- Job: stand for a clear gel tank. It carries the tank, gives a light background behind the gels and lets the lid on one way only.
- Datum: bench, middle of the tank; y runs to the rear.
- Tank: underside at 10 mm, 249 mm long, from y -25 to 21. Front wall leans out 3°, rear wall 6°.
- Tank catches: 20.6 mm wide, 1.3 mm deep, mid-length in both walls at 13.5 mm height.
- Tank slots: open below and in front at x ±115, 5.9 mm wide. A moulding scar stands under the tank at y -14.
- Lid: two rear pockets, x 114.6 to 129.4 on each side, back at y 45.9, roof at 139.5 mm.
- Feet: push-in rubber bumpers, 10 mm across, 3 mm high, 6 mm stem.
- Load: 20 N full. It must stay on when the tank is lifted, yet release by hand at about 40 N.
- Wet with buffer at times; 8,000 a year.

The stand has long walls, two posts and springy catches, so I mould it in white ABS as a 2.5 mm shell, open below.

A cradle follows the tank's leaning walls with 0.3 mm play, up to 28 mm. In the middle of each rail hangs a tongue 20 mm wide and 1.3 mm thick. Its barb reaches 1.2 mm into the tank, 11.8 mm below the root: 1.5 x 1.3 x 1.2 / 11.8² = 1.7% strain, which ABS takes repeatedly. The barb's upper face is gentle for entry, the lower one steeper for holding.

Keys in the tank's slots locate it lengthwise with 0.5 mm play a side. An 8 mm drain hole also clears the moulding scar.

The backdrop leans with the tank and rises to 107 mm. Hollow uprights beside it reach 136 mm, 3.5 mm short of the lid's pocket roof. Octagonal sockets, 5.8 mm across flats, grip the 6 mm rubber stems.

The model, in CadQuery:

```python
"""Base."""

from math import radians, tan
import cadquery as cq

DRAFT, RIB_DRAFT = 1, 0.6
TANK_Z = 10
TANK_FRONT = -25
TANK_REAR = 21
FRONT_LEAN = 3
REAR_LEAN = 6
BAY_X = 61  # centre of each chamber
SHELF = 111.7
FLUTE = 2
SPRUE_Y = -14
STRIP_T = 0.8
STRIP_HOLE = 54
CATHODE = (BAY_X + STRIP_HOLE, -22, SHELF + STRIP_T)
BASE_X, BASE_Y, BASE_Z, BASE_WALL, BASE_PLAY = 122.5, (-47.5, 42), 1, 2.5, 0.3
NOSE_Z, RAIL_TOP, RAIL_Y = 10.5, 28, (-31.5, 27.5)
ARCH_X, ARCH_H, BACKDROP_TOP = 96, 5, 107
UPRIGHT_FOOT, UPRIGHT_HEAD, UPRIGHT_TOP, UPRIGHT_D = (109, 119.5), (118, 128.8), 136, 10
SNAP_W, SNAP_T, SNAP_Z, SNAP_ROOT, BARB = 20, 1.3, 13.5, 25.3, 1.2  # a tongue in the middle of each rail
FOOT_X = 103
FOOT_Y = (-38, 32)
FOOT_H = 3
FOOT_STEM = 6
SIDES = (-1, 1)


def lean(angle, height):
    return height * tan(radians(angle))


def front_y(z):
    """The outside of the tank's front wall at this height."""
    return TANK_FRONT - lean(FRONT_LEAN, z - TANK_Z)


def rear_y(z):
    return TANK_REAR + lean(REAR_LEAN, z - TANK_Z)


def off_wall(side, points):
    """Points (y, z) from (distance, z) outside the tank's front wall (side -1) or rear wall (side 1)."""
    return [((rear_y(z) if side > 0 else front_y(z)) + side * out, z) for out, z in points]


def about(middle, half):
    return middle - half, middle + half


def block(x, y, tip, root, taper=RIB_DRAFT):
    """A drafted rib or pocket that spans x and y at height tip, and widens toward height root."""
    grow = lean(taper, tip - root)
    return (
        cq.Workplane("XY", origin=(sum(x) / 2, sum(y) / 2, root))
        .rect(x[1] - x[0] + 2 * grow, y[1] - y[0] + 2 * grow)
        .extrude(tip - root, taper=taper)
    )


def prism(points, x):
    """A side outline (y, z), drawn out over the span x."""
    return cq.Workplane("YZ", origin=(x[0], 0, 0)).polyline(points).close().extrude(x[1] - x[0])


def base_body(inset):
    """Front rail, cradle and rear rail, inset from the base's outside."""
    low = BASE_Z - 8
    points = [
        (BASE_Y[0] - 0.3, low),
        (BASE_Y[0] + 0.4, NOSE_Z),
        (RAIL_Y[0], RAIL_TOP),
        (front_y(RAIL_TOP) - BASE_PLAY, RAIL_TOP),
        (TANK_FRONT - BASE_PLAY, TANK_Z),
        (TANK_REAR + BASE_PLAY, TANK_Z),
        (rear_y(RAIL_TOP) + BASE_PLAY, RAIL_TOP),
        (RAIL_Y[1], RAIL_TOP),
        (BASE_Y[1] - 0.4, NOSE_Z),
        (BASE_Y[1] + 0.3, low),
    ]
    outline = cq.Workplane("YZ", origin=(-BASE_X - 5, 0, 0)).polyline(points).close()
    if inset:
        outline = outline.offset2D(-inset, "intersection")
    body = outline.extrude(2 * (BASE_X + 5)).intersect(
        block(about(0, BASE_X - inset - lean(2, RAIL_TOP)), (-60, 60), RAIL_TOP + 1, BASE_Z - bool(inset), 2)
    )
    if not inset:
        body = (
            body.edges("|X")
            .filter(lambda e: e.Center().z > BASE_Z + 1 and not RAIL_Y[0] + 1 < e.Center().y < RAIL_Y[1] - 1)
            .fillet(7)
        )
        body = (
            body.edges()
            .filter(lambda e: abs(e.Center().x) > BASE_X - 2 and e.Center().z > BASE_Z + 1)
            .filter(lambda e: not RAIL_Y[0] + 5 < e.Center().y < RAIL_Y[1] - 4)
            .fillet(4)
        )
    return body


def backdrop_slab(near, far, top, half):
    """A slab that leans with the tank's rear wall."""
    return prism(
        [(rear_y(z) + BASE_PLAY + d, z) for d, z in ((near, BASE_Z), (far, BASE_Z), (far, top), (near, top))],
        about(0, half),
    )


def upright(inset, low, y):
    """The right upright's outline, inset, drafted from y toward the rear."""
    (x0, x1), (x2, x3) = UPRIGHT_FOOT, UPRIGHT_HEAD
    corners = [(-x1, low), (-x0, low), (-x2, UPRIGHT_TOP), (-x3, UPRIGHT_TOP)]
    wire = cq.Wire.makePolygon(corners, close=True).offset2D(
        lean(DRAFT, rear_y(UPRIGHT_TOP) - y) - inset, "intersection"
    )[0]
    outline = cq.Sketch().face(wire)
    if not inset:
        outline = outline.vertices(">Y").fillet(4)
    return (
        cq.Workplane(cq.Plane(origin=(0, y, 0), xDir=(-1, 0, 0), normal=(0, 1, 0)))
        .placeSketch(outline)
        .extrude(BASE_Y[1] + 5 - y, taper=DRAFT)
    )


def upright_pocket(y=15):
    return upright(2.3, RAIL_TOP + 2, y).intersect(
        backdrop_slab(-150, UPRIGHT_D - BASE_WALL, UPRIGHT_TOP + 5, 150)
    )


def snap_window(side, top):
    """The slits beside a snap tongue, the window under it and the relief that thins it."""
    x, thin = SNAP_W / 2, BASE_PLAY + SNAP_T
    (near, _), (far, _), *back = off_wall(
        side, [(-2, TANK_Z), (BASE_PLAY + BASE_WALL + 0.4, SNAP_ROOT), (thin, SNAP_ROOT), (thin, BASE_Z)]
    )
    half = [(x + 2, BASE_Z), (x + 1.6, SNAP_ROOT), (x + 0.2, SNAP_ROOT), (x, top)]
    return (
        cq.Workplane("XZ", origin=(0, near, 0))
        .polyline(half + [(-u, v) for u, v in half[::-1]])
        .close()
        .extrude(near - far)
        .union(prism([*back, (far, BASE_Z), (far, SNAP_ROOT)], about(0, x + 1)))
    )


def base_room():
    """The space under the base, with the arch, less the sockets of the feet."""
    arch = (
        cq.Workplane("XZ", origin=(0, BASE_Y[0] + 4, 0))
        .moveTo(-ARCH_X, BASE_Z)
        .threePointArc((0, BASE_Z + ARCH_H), (ARCH_X, BASE_Z))
        .lineTo(ARCH_X, 0)
        .lineTo(-ARCH_X, 0)
        .close()
        .extrude(4)
    )
    room = base_body(BASE_WALL).union(arch)
    for side in SIDES:
        room = room.union(
            block(
                about(side * (sum(UPRIGHT_FOOT) / 2 + 1), 2.8),
                about(rear_y(RAIL_TOP) + UPRIGHT_D / 2, 2.4),
                RAIL_TOP + 1.7,
                TANK_Z + 5,
            )
        )

    height = RAIL_TOP - FOOT_H
    stem = (
        cq.Workplane("XY", origin=(0, 0, FOOT_H))
        .polygon(8, FOOT_STEM - 0.2, circumscribed=True)  # eight flats grip the rubber stem
        .extrude(height, taper=RIB_DRAFT)
    )
    socket = (
        cq.Workplane("XY", origin=(0, 0, FOOT_H))
        .polygon(8, FOOT_STEM + 3, circumscribed=True)
        .workplane(offset=height)
        .polygon(8, FOOT_STEM + 3 + 2 * lean(RIB_DRAFT, height), circumscribed=True)
        .loft(ruled=True)
        .cut(stem)
        .rotate((0, 0, 0), (0, 0, 1), 22.5)
    )
    for side in SIDES:
        for y in FOOT_Y:
            room = room.cut(socket.translate((side * FOOT_X, y, 0)))
    return room


def make_base():
    barb = [(BASE_PLAY + 0.5, SNAP_Z - BARB - BASE_PLAY - 0.5), (-BARB, SNAP_Z), (BASE_PLAY + 0.5, SNAP_Z + 4)]
    key = [
        (front_y(z) + out, z)
        for out, z in ((-1, TANK_Z - 1), (1.3, TANK_Z - 1), (1.3, RAIL_TOP - 7), (-1, RAIL_TOP - 4))
    ]

    post = upright(0, TANK_Z + 2, 15).intersect(backdrop_slab(0, UPRIGHT_D, UPRIGHT_TOP + 5, 150))
    back = max(post.faces().vals(), key=lambda face: face.normalAt().y)
    post = post.newObject([e for e in back.Edges() if e.Center().z > RAIL_TOP]).fillet(2)

    backdrop = (
        cq.Workplane("XZ")
        .polyline(
            [
                (-UPRIGHT_FOOT[0] - 2, RAIL_TOP - 1),
                (UPRIGHT_FOOT[0] + 2, RAIL_TOP - 1),
                (UPRIGHT_HEAD[0], BACKDROP_TOP),
                (-UPRIGHT_HEAD[0], BACKDROP_TOP),
            ]
        )
        .close()
        .extrude(-BASE_Y[1])
        .intersect(backdrop_slab(0, BASE_WALL, UPRIGHT_TOP, 150))
    )

    pocket = upright_pocket()
    base = (
        base_body(0)
        .union(post)
        .union(post.mirror("YZ"))
        .union(backdrop)
        .cut(base_room())
        .cut(pocket)
        .cut(pocket.mirror("YZ"))
    )
    for side in SIDES:
        base = base.cut(snap_window(side, SNAP_Z - BARB - 1))
        base = base.union(prism(off_wall(side, barb), about(0, SNAP_W / 2 - 0.2)))

    # drain, which clears the tank's sprue scar
    base = base.cut(cq.Workplane("XY", origin=(0, SPRUE_Y, TANK_Z)).circle(4).extrude(-(BASE_WALL + 1)))

    for side in SIDES:  # keys in the tank's flutes
        base = base.union(
            prism(key, about(side * CATHODE[0], 5)).intersect(
                block(about(side * CATHODE[0], FLUTE + 0.3), (-40, 0), RAIL_TOP - 4, TANK_Z - 1)
            )
        )
    return base


result = make_base()
```
